An end piece is needed for one side of a folding knife, where two blades pivot. It supports the end of their pin and takes the knocks. Datum: pivot centre, x toward the handle's end, y toward the back.

- It sits on a 0.76 mm plate with two 1.8 mm holes at (−3.6, 3.2) and (−3.6, −2.0), countersunk at 90° to 2.7 mm on the plate's far face. Blades slide on that face, so nothing may pass it.
- The plate's edges lie at y = 6.2 and about −5.0. Its end is a 12 mm arc about (−5.1, 0.4).
- A plastic grip ends at x = −5.75. Its surface, to be continued, is 3 mm high with an 18 mm crown radius, 4° side draft and 0.9 mm edge rounding.
- The pin is 2.3 mm, riveted, and should vanish in the surface.

A hard cut puts about 200 N on the pin here. It is carried in a pocket. Annual need: 60,000.

Nickel silver can be struck, staked and polished, and it resists tarnish in a pocket. A pin in the same metal, dressed flush, disappears.

The piece is struck in a die with its flat back as the parting face. Everything above has draft, including the face toward the grip, which leans 1.5°. Two posts come out of the same blow. Two, not one, keep the piece from turning on the plate. They are 1.75 mm across, and staking spreads them to 2.5 mm in the countersinks, 0.1 mm short of the sliding face.

The pivot hole is 2.4 mm and opens at 45° a side to 3.2 mm at the surface, which gives the riveted pin a shoulder to pull on. Toward the handle's end the top rolls down over about 2.4 mm, in a slightly domed facet, to a 1 mm land. That takes the sharp corner off the end that meets the pocket.

The part in CadQuery (millimetres):

```python
"""Near head bolster. The origin is the middle of the handle, on the plate's outer face; the pivot centre, the brief's datum, is at HEAD."""

from math import atan2, radians, sqrt, tan
import cadquery as cq

STEP = 6.7
BACK = (5.1, 6.0, 6.6, 7.1, 7.4, 7.6, 7.7, 7.6, 7.3, 6.7, 6.0, 5.5, 5.2, 5.2, 5.2)
FRONT = (-7.0, -6.2, -5.4, -4.8, -4.6, -4.8, -5.2, -6.1, -6.6, -6.5, -6.3, -6.1, -6.0, -6.0, -6.1)
STATIONS = [STEP * (i - len(BACK) // 2) for i in range(len(BACK))]
LENGTH = 92.2
END_R = 12
END_Y = -0.6
SIDE_T, CROWN_R, SIDE_DRAFT, EDGE_R = 3, 18, 4, 0.9  # section of covers and bolsters
SEAM = 33.6
SEAM_DRAFT = 1.5
NOSE, NOSE_LAND = 2.6, 1  # each bolster ends in a slightly domed facet, above a land
LINER_T = 0.76
HEAD = (39.2, -1)
PIVOT_HOLE = 2.4
PIVOT_FLARE = 3.2
PIVOT_TAPER = 45
POSTS = ((35.6, 2.2), (35.6, -3))  # two posts set each bolster square on its liner
POST_D, POST_HOLE, STAKE_DROP = 1.75, 1.8, 0.1  # they are staked below the liner's inside, clear of tang and spring
SINK = 0.45  # countersinks inside the liners for rivet tails and posts


def slope(angle):
    return tan(radians(angle))


def off_ridge(at):
    """How far behind a point the crown's ridge runs."""
    i = round((at[0] - STATIONS[0]) / STEP)
    return (BACK[i] + FRONT[i]) / 2 - at[1]


def crown_z(at):
    return SIDE_T - CROWN_R + sqrt(CROWN_R**2 - off_ridge(at) ** 2)


def flare(at, z, d, taper):
    """A cone that opens upward, by taper degrees a side, and is d across at z."""
    height = d / slope(taper)
    return cq.Workplane(obj=cq.Solid.makeCone(0, d, height, cq.Vector(at[0], at[1], z - height / 2)))


def crowned_side():
    """One whole side of the handle. Cover and bolsters are cut from it, so that they run flush."""
    sections = []
    for x, back, front in zip(STATIONS, BACK, FRONT):
        section = (
            cq.Sketch()
            .trapezoid(back - front, 2 * SIDE_T, 90 - SIDE_DRAFT)
            .push([(0, -CROWN_R)])
            .circle(CROWN_R, mode="i")
            .reset()
            .vertices(">Y")
            .fillet(EDGE_R)
            .reset()
        )
        plane = cq.Plane(origin=(x, (back + front) / 2, SIDE_T), xDir=(0, 1, 0), normal=(1, 0, 0))
        sections.append(section.faces().val().outerWire().moved(cq.Location(plane)))
    return cq.Workplane(obj=cq.Solid.makeLoft(sections))


def bolster_body():
    """A bolster without its posts and hole."""
    top = SIDE_T + 0.1
    land_r, top_r = END_R - NOSE_LAND * slope(SIDE_DRAFT), END_R - NOSE
    run, rise = land_r - top_r, top - NOSE_LAND
    # the dome leaves the land at 45 degrees
    bulge = tan((radians(45) - atan2(rise, run)) / 2) / 2
    dome = ((land_r + top_r) / 2 + bulge * rise, (NOSE_LAND + top) / 2 + bulge * run)
    body = (
        cq.Workplane(cq.Plane(origin=(LENGTH / 2 - END_R, END_Y, 0), xDir=(-1, 0, 0), normal=(0, 1, 0)))
        .moveTo(0, 0)
        .lineTo(END_R, 0)
        .lineTo(land_r, NOSE_LAND)
        .threePointArc(dome, (top_r, top))
        .lineTo(0, top)
        .close()
        .revolve(360, (0, 0, 0), (0, 1, 0))
    )
    ahead_of_seam = (
        cq.Workplane("XZ")
        .polyline([
            (SEAM - slope(SEAM_DRAFT), -1),
            (LENGTH, -1),
            (LENGTH, 2 * SIDE_T),
            (SEAM + 2 * SIDE_T * slope(SEAM_DRAFT), 2 * SIDE_T),
        ])
        .close()
        .extrude(2 * END_R, both=True)
    )
    return body.intersect(crowned_side()).intersect(ahead_of_seam)


def staked_post():
    spread = (POST_HOLE - POST_D) / 2 + SINK - STAKE_DROP
    bottom = STAKE_DROP - LINER_T
    return (
        cq.Workplane("XZ")
        .polyline([
            (0, bottom),
            (POST_D / 2 + spread, bottom),
            (POST_D / 2, bottom + spread),
            (POST_D / 2, 0),
            (0, 0),
        ])
        .close()
        .revolve(360, (0, 0, 0), (0, 1, 0))
    )


post = staked_post()

part = bolster_body()
for x, y in POSTS:
    part = part.union(post.translate((x, y, 0)))

pivot_hole = cq.Workplane("XY").center(*HEAD).circle(PIVOT_HOLE / 2).extrude(2 * SIDE_T, both=True)
part = part.cut(pivot_hole).cut(flare(HEAD, crown_z(HEAD), PIVOT_FLARE, PIVOT_TAPER))

result = part
```
